We need the piece between a robot's last gear and whatever tool the customer bolts on.
Take the face of the gear's output ring as z 0. The ring is 56 mm across and has eight M3 threads on a 48 mm circle. The gear's fixed housing begins 4 mm below that face and must not be touched. The tool face lies at z 14 and follows ISO 9409-1-31.5-4-M5: four M5 on 31.5, a 5 mm dowel on the same circle, a 40 mm spigot and a 20 mm recess. A 3 mm setting pin passes through at radius 31, opposite the dowel, into the housing, to find the zero position.
Loads are 210 N at the tool face in any direction and 23 N m about the axis. Tools are changed often. 1,500 a year.

Frequent tool changes wear threads and the spigot, so I choose C45 steel, turned and then nickel plated against rust.

A 2 mm deep recess underneath centres the flange on the 56 mm ring and stays 2 mm clear of the fixed housing. The disc is 68 mm across, which leaves metal outside the setting pin's hole at radius 31.

The eight M3 heads sit in 6.5 mm counterbores, 3.2 mm deep, so they lie below the disc's face. On the 48 mm circle the counterbores pass the 40 mm spigot by 0.75 mm. With about 3 kN in each screw and a friction of 0.12, the joint holds 8 × 3,000 × 0.12 × 0.024 = 69 N m, against 23.

The spigot stands 7 mm above the disc. The M5 threads are 8.5 mm deep and blind, so a long tool screw can't reach the gear. The dowel hole is reamed for a pressed pin.

CAD program (CadQuery, mm):

```python
"""Tool flange. z is measured from the wrist's centre: the face of the gear's output ring, the brief's z 0, is at z 71, and the tool face at z 85."""

import math
import cadquery as cq

WRIST_LENGTH = 85
LEAD_IN = 0.5
SLIP = 0.04
PITCH = {5: 0.8}
CLEARANCE = {3: 3.4}
COUNTERBORE = {3: 6.5}


def ring(d, count, start=0):
    """Points on a bolt circle."""
    turns = [math.radians(start + 360 * k / count) for k in range(count)]
    return [(d / 2 * math.cos(t), d / 2 * math.sin(t)) for t in turns]


WRIST_FACE = 44
J6_RISE, J6_OUT_D, J6_OUT_PCD, J6_OUT_COUNT = 27, 56, 48, 8
J6_OUT = WRIST_FACE + J6_RISE
FLANGE_D, FLANGE_Z = 68, (69, 78)
ISO_SPIGOT, ISO_RECESS, ISO_PCD, ISO_DOWEL = 40, 20, 31.5, 5  # ISO 9409-1-31.5-4-M5
J6_ORIGIN_PIN = 3
J6_PIN = (-31, 0)


def turned(profile):
    """A profile (r, z) revolved about z."""
    return cq.Workplane("XZ").polyline(profile).close().revolve(360, (0, 0, 0), (0, 1, 0))


def drill_point(d):
    return d / 2 * math.tan(math.radians(20))


def lead(r, z, dr, dz):
    """A lead-in chamfer at the corner (r, z): first its point on the face, then the one on the round."""
    return [(r + dr * LEAD_IN, z), (r, z + dz * LEAD_IN)]


FLANGE_SEAT, ISO_HOLES, DOWEL_AT = FLANGE_Z[1] - 3.2, ring(ISO_PCD, 4, 45), (ISO_PCD / 2, 0)
TOOL_FLANGE = [
    (6, J6_OUT),
    (J6_OUT_D / 2, J6_OUT),
    *lead(J6_OUT_D / 2, FLANGE_Z[0], 1, 1)[::-1],
    *lead(FLANGE_D / 2, FLANGE_Z[0], -1, 1),
    *lead(FLANGE_D / 2, FLANGE_Z[1], -1, -1)[::-1],
    ((ISO_SPIGOT - SLIP) / 2, FLANGE_Z[1]),
    *lead((ISO_SPIGOT - SLIP) / 2, WRIST_LENGTH, -1, -1)[::-1],
    *lead(ISO_RECESS / 2, WRIST_LENGTH, 1, -1),
    (ISO_RECESS / 2, WRIST_LENGTH - 6),
    (6, WRIST_LENGTH - 6),
]

# Flange, with its counterbored screw holes and the origin pin's hole
piece = (
    turned(TOOL_FLANGE)
    .copyWorkplane(cq.Workplane("XY", origin=(0, 0, FLANGE_Z[1])))
    .pushPoints(ring(J6_OUT_PCD, J6_OUT_COUNT, 180 / J6_OUT_COUNT))
    .cboreHole(CLEARANCE[3], COUNTERBORE[3], FLANGE_Z[1] - FLANGE_SEAT)
    .copyWorkplane(cq.Workplane("XY", origin=(0, 0, FLANGE_Z[1])))
    .pushPoints([J6_PIN])
    .hole(J6_ORIGIN_PIN)
)

# Tapped M5 holes in the tool face
m, depth = 5, 8.5
d = round(m - PITCH[m] + 0.01, 1)
full_depth = depth + 2 * PITCH[m]
tap = turned([
    (0, -full_depth - drill_point(d)),
    (d / 2, -full_depth),
    (d / 2, -depth),
    (m / 2, -depth),
    (m / 2, 1),
    (0, 1),
])
for x, y in ISO_HOLES:
    piece = piece.cut(tap.translate((x, y, WRIST_LENGTH)))

# Dowel hole in the tool face
dowel = turned([
    (0, -7 - drill_point(ISO_DOWEL)),
    (ISO_DOWEL / 2, -7),
    (ISO_DOWEL / 2, 1),
    (0, 1),
])
result = piece.cut(dowel.translate((*DOWEL_AT, WRIST_LENGTH)))
```
